Please design the middle gear of a small three-stage wheel drive: it takes the first stage's pinion and drives the output gear. The drive runs indoors in a closed case, two per robot, 200,000 a year.

Datum: this gear's axis, heights from the motor's face, mm. It turns on a fixed steel pin, 2 across. Case floor at 1.6, cover at 11.5.

- Driving pinion: 18 away, module 0.6, 12 teeth, shift +0.3, PA6, teeth from 6.2 to 11.05. On the same axis a wheel of radius 12.3 lies between 2.2 and 6.2.
- Driven gear: 21 away on the other side, module 0.7, 48 teeth, shift −0.3, PA6, teeth from 2.2 to 6.2. A bearing collar of radius 5.85 stands round its axis above 7.6.

Both meshes reduce 4:1 at 20° pressure angle. Load on this gear: 0.06 N·m in use, 0.2 N·m when the wheel is blocked, at about 320 rpm.

The meshes fix both sets of teeth: a 48-tooth wheel of module 0.6 above, a 12-tooth pinion of module 0.7 below, in one piece so that no joint carries the torque.

Twelve teeth would be undercut at 20°; a shift of +0.3 avoids it, and the wheel takes −0.3 to keep the centre distance. Teeth are thinned by a tenth of the module for backlash.

Blocked, the pinion sees 0.2 N·m / 4.2 mm = 48 N. Over 4 × 0.7 mm and a form factor of 0.3 that is 57 MPa, near acetal's limit, so it may only be brief. In use it is about 17 MPa. Both figures count on rounded tooth roots. With sharp ones the tooth would be only 1.10 thick there, and a blocked load at its tip would act 1.42 higher: 6 × 41 N × 1.42 / (4 × 1.10²) = 72 MPa, too much for acetal even before the notch adds to it. So the pinion's roots have a radius of 0.2, which stays clear of the output gear's tips, 0.24 above the root. The weakest section is then 1.17 thick and 1.33 below the load: 6 × 41 N × 1.33 / (4 × 1.17²) = 60 MPa, close to the first figure. What notch remains is one more reason to keep a block brief. Acetal runs well on steel and against PA6.

The wheel is 29.5 across and passes the collar by 0.4. Its web is 1.8 thick. With equal recesses on both sides, the hub over the pinion would be a solid ring 4.1 wide and 4 high, which cools last and may sink or hold voids. So the upper recess runs in to a radius of 3.3, which leaves 2.9 over the pinion: still the thickest place, but near the pinion's own wall of 2.4. Hub ends leave 0.15 to floor and cover. The bore tapers from 2.3 to 2.13.

Wheel and pinion each form in their own mould half.

The model, in build123d:

```python
"""Second gear."""

import math
from build123d import *

DRAFT = 0.6
SIDES = (1, -1)
PINION, GEAR = 12, 48  # teeth of all three stages, 64 to 1
MODULES = (0.5, 0.6, 0.7)
SHIFT, BACKLASH, PRESSURE_ANGLE = 0.3, 0.2, 20
CASE_WALL = 1.6
CASE_RIM = 11.5
LOW_GEARS, HIGH_GEARS = (2.2, 6.2), (6.8, 10.8)  # the two planes of a gear case
GEAR_PIN = 2
TOOTH_ROOT = 0.2  # radius at the feet of the pinion's teeth
HUB_R = 3.3  # the hub above the web, where the recess runs in over the pinion


def disc(r, x=0, y=0):
    with BuildSketch() as s:
        with Locations((x, y)):
            Circle(r)
    return s.sketch


def poly(points):
    """A polygon; a third number rounds that corner."""
    with BuildSketch() as s:
        Polygon(*[p[:2] for p in points], align=None)
        for p in points:
            if len(p) > 2 and p[2]:
                fillet(s.vertices().sort_by_distance((p[0], p[1], 0))[0], p[2])
    return s.sketch


def polar(r, angle, x=0, y=0):
    return x + r * math.cos(math.radians(angle)), y + r * math.sin(math.radians(angle))


def teeth(module, count, shift, driven=False):
    """An involute wheel with a tooth toward +x, or, if driven, with a gap toward -x."""
    angle, pitch = math.radians(PRESSURE_ANGLE), module * count / 2
    base, root, tip = pitch * math.cos(angle), pitch - (1.25 - shift) * module, pitch + (0.9 + shift) * module

    def half(r):
        roll = math.acos(min(base / r, 1))
        return math.degrees((math.pi / 2 + 2 * shift * math.tan(angle) - BACKLASH / 2) / count + math.tan(angle) - angle - math.tan(roll) + roll)

    flank, step, edges = (root, (max(root, base) + tip) / 2, tip), 360 / count, []
    for k in range(count):
        at = k * step + (180 + step / 2) * driven
        up, down = ([polar(r, at + way * half(r)) for r in flank] for way in (-1, 1))
        edges += [Edge.make_three_point_arc(*up), Edge.make_line(up[-1], down[-1]), Edge.make_three_point_arc(*down[::-1])]
        edges.append(Edge.make_line(down[0], polar(root, at + step - half(root))))
    return Sketch([Face(Wire(edges))])


def raised(sketch, z0, z1, lean=DRAFT, plane=Plane.XY):
    """The sketch extruded from z0 to z1 of a plane, its sides leaning in toward z1."""
    solids = []
    for face in sketch.faces():
        with BuildPart() as p:
            extrude(Pos(0, 0, z0) * face, amount=z1 - z0, dir=(0, 0, 1))
            if lean:
                draft([f for f in p.faces() if abs(f.normal_at().Z) < 0.5], Plane((0, 0, z0), z_dir=(0, 0, z1 - z0)), lean)
        solids.append(plane.location * p.part.solid())
    return solids[0] if len(solids) == 1 else Part(solids)


def turned(profile, x=0, y=0, plane=Plane.XY):
    """A profile of (radius, height) revolved about the plane's normal at x, y."""
    with BuildPart() as p:
        revolve(Plane.XZ * poly(profile), Axis.Z)
    return plane.location * Pos(x, y) * p.part.solid()


def slope(height, lean=DRAFT):
    return abs(height) * math.tan(math.radians(lean))


def peg(at, d, z0, z1, lean=DRAFT, plane=Plane.XY):
    """A round boss or core pin, d across at its tip z1."""
    return turned([(0, z0), (d / 2 + slope(z1 - z0, lean), z0), (d / 2, z1), (0, z1)], *at, plane)


def bore(at, d, z0, z1, lean=DRAFT, plane=Plane.XY):
    """A hole, d across at its mouth z0, with a lead-in chamfer."""
    lead = math.copysign(0.3, z1 - z0)
    return turned([(0, z0), (d / 2 + 0.3, z0), (d / 2, z0 + lead), (d / 2 - slope(z1 - z0, lean), z1), (0, z1)], *at, plane)


def rod(at, d, z0, z1, plane=Plane.XY):
    return peg(at, d, z0, z1, 0, plane)


def cut(*tools):
    add([s for t in tools for s in t.solids()], mode=Mode.SUBTRACT)


def join(*shapes):
    add([s for t in shapes for s in t.solids()])


ORIGIN = (0, 0)


def rounded_teeth(module, count, shift, r):
    """An involute wheel with a radius at both feet of each tooth."""
    with BuildSketch() as s:
        add(teeth(module, count, shift))
        fillet([v for v in s.vertices() if math.hypot(v.X, v.Y) < module * count / 2], r)
    return s.sketch


def spur_wheel(module, count, shift, plane, hubs):
    """A toothed rim on a thin web; its lower and upper recess run in to the radii of the hubs."""
    rim = module * (count / 2 - 1.25 + shift) - 1.4
    with BuildPart() as p:
        extrude(Plane.XY.offset(plane[0]) * teeth(module, count, shift, True), amount=plane[1] - plane[0])
        cut(*[raised(disc(rim) - disc(hub), z, z + way * 1.1, 5) for z, way, hub in zip(plane, SIDES, hubs)])
    return p.part


wheel = (MODULES[1], GEAR, -SHIFT)
pinion = (MODULES[2], PINION, SHIFT)
wheel_low = False

low, high = CASE_WALL + 0.15, CASE_RIM - 0.15
with BuildPart() as p:
    add(spur_wheel(*wheel, LOW_GEARS if wheel_low else HIGH_GEARS, (pinion[0] * (pinion[1] / 2 + 1.5), HUB_R)))
    span = (LOW_GEARS[1], high - 0.3) if wheel_low else (low + 0.3, HIGH_GEARS[0])
    extrude(Plane.XY.offset(span[0]) * rounded_teeth(*pinion, TOOTH_ROOT), amount=span[1] - span[0])
    rim = pinion[0] * (pinion[1] / 2 - 1.25) - 1.4
    if rim > 5:
        cut(raised(disc(rim) - disc(2.2), span[1], LOW_GEARS[0] + 1.8, 1))
    join(rod(ORIGIN, 4.4, low, high))
    cut(bore(ORIGIN, GEAR_PIN + 0.3, high, low, 0.5))

result = p.part
```
